Guide rollers hold a spray gantry on its rails, and each turns on a fixed pin that sticks out from an 8 mm steel plate with a 12.5 mm hole. In the four plates whose rollers keep the gantry from lifting, the hole is an upright slot, 12.5 × 16.5 mm, and the load runs along it. Measured from the plate's face, the roller's middle is at 17.5 mm. Two bearings of 15 × 32 × 9 mm lie side by side about that middle, with inner rings 20.4 mm across whose faces must be clamped. The roller's near side begins at 4.5 mm and has a 27 mm opening. A person leaning on the gantry puts up to 530 N across the roller, at worst at its far edge, 30.5 mm from the plate. Water and spray reach everything. At eight to a machine and ten machines, 80 are made a year.

One bar of 303 stainless, turned in a collet, makes stud, collar and bearing seat in line.

- The 25 mm collar bears on the plate and enters the roller's 27 mm opening. A 20 mm shoulder behind it touches only the inner ring.
- The 15.01 mm seat ends 0.3 mm short of the second bearing's outer face, so an M8 screw and washer in the end clamp both inner rings.
- The M12 stud is 28 mm long: 8 mm of plate, a washer and a lock nut, with 3 mm over.
- Two flats, 22 mm apart, hold the pin while the nut is tightened.

The load tilts the pin with 530 N × 30.5 mm = 16.2 N m. At its flats the collar bears 11 mm from the axis, so 1.5 kN of clamping holds it down. In a slot only friction keeps the pin from sliding, and at a coefficient of 0.15 that takes 530 N / 0.15 = 3.5 kN. A tightened M12 nut gives more: 100 MPa in the stud's 9.4 mm neck is already 6.9 kN. At the seat's shoulder the stress is 35 MPa.

The model, in build123d:

```python
"""Roller pin. The seat ends short of its two bearings, so that the end screw clamps their inner rings."""

from build123d import *

X, Y, Z = Vector(1, 0, 0), Vector(0, 1, 0), Vector(0, 0, 1)
SIDES = (1, -1)  # right, left
PITCH = {4: 0.7, 5: 0.8, 6: 1, 8: 1.25, 10: 1.5, 12: 1.75}  # ISO 261 coarse threads
BEARING = (15, 32, 9)
AXLE_SEAT = 15.01
PIN_COLLAR, PIN_SHOULDER, PIN_STUD, PIN_FLATS, PIN_FLAT_LENGTH, PIN_RELIEF = (25, 7), (20, 8.5), 28, 22, 5.5, (9.4, 4)
PIN_THREAD = 13
PIN_SHORT = 0.3


def at(x=0, y=0, z=0, up=Z, along=None):
    """A place with its own z along up and its own x along along."""
    return Plane((x, y, z), x_dir=along or (Y if abs(up.X) > 0.99 else X), z_dir=up).location


def rod(d, length, *starts, way=Z, mode=Mode.ADD):
    with Locations(*[at(*start, up=way) for start in starts]):
        Cylinder(d / 2, length, align=(Align.CENTER, Align.CENTER, Align.MIN), mode=mode)


def bore(d, depth, *starts, way=Z):
    rod(d, depth, *starts, way=way, mode=Mode.SUBTRACT)


def blind_threads(d, depth, *starts, way=Z):
    """Tapped holes, drilled three pitches deeper than the thread."""
    core, drilled = d - PITCH[d], depth + 3 * PITCH[d]
    bore(d, depth, *starts, way=way)
    bore(core, drilled, *starts, way=way)
    with Locations(*[at(*(Vector(start) + way * drilled), up=way) for start in starts]):
        Cone(core / 2, 0, 0.3 * core, align=(Align.CENTER, Align.CENTER, Align.MIN), mode=Mode.SUBTRACT)


def block(xs, ys, zs, mode=Mode.ADD):
    with Locations((min(xs), min(ys), min(zs))):
        Box(*(abs(b - a) for a, b in (xs, ys, zs)), align=Align.MIN, mode=mode)


def turned(*profile, mode=Mode.ADD):
    """A body of revolution about z through (diameter, z)."""
    with BuildSketch(Plane.XZ) as half:
        Polygon(*[(d / 2, z) for d, z in profile], align=None)
    revolve(half.sketch, Axis.Z, mode=mode)


(collar_d, collar), (shoulder_d, shoulder), (relief_d, relief), d = PIN_COLLAR, PIN_SHOULDER, PIN_RELIEF, AXLE_SEAT
end = shoulder + 2 * BEARING[2] - PIN_SHORT
with BuildPart() as part:
    turned((0, -PIN_STUD), (9.6, -PIN_STUD), (12, 1.2 - PIN_STUD), (12, -relief), (relief_d, -relief), (relief_d, 0), (collar_d, 0), (collar_d, collar),
           (shoulder_d, collar), (shoulder_d, shoulder), (d, shoulder), (d, end - 0.5), (d - 1, end), (0, end))
    blind_threads(8, PIN_THREAD, (0, 0, end), way=-Z)
    for s in SIDES:
        block((-collar_d, collar_d), (s * PIN_FLATS / 2, s * collar_d), (0, PIN_FLAT_LENGTH), Mode.SUBTRACT)

result = part.part
```
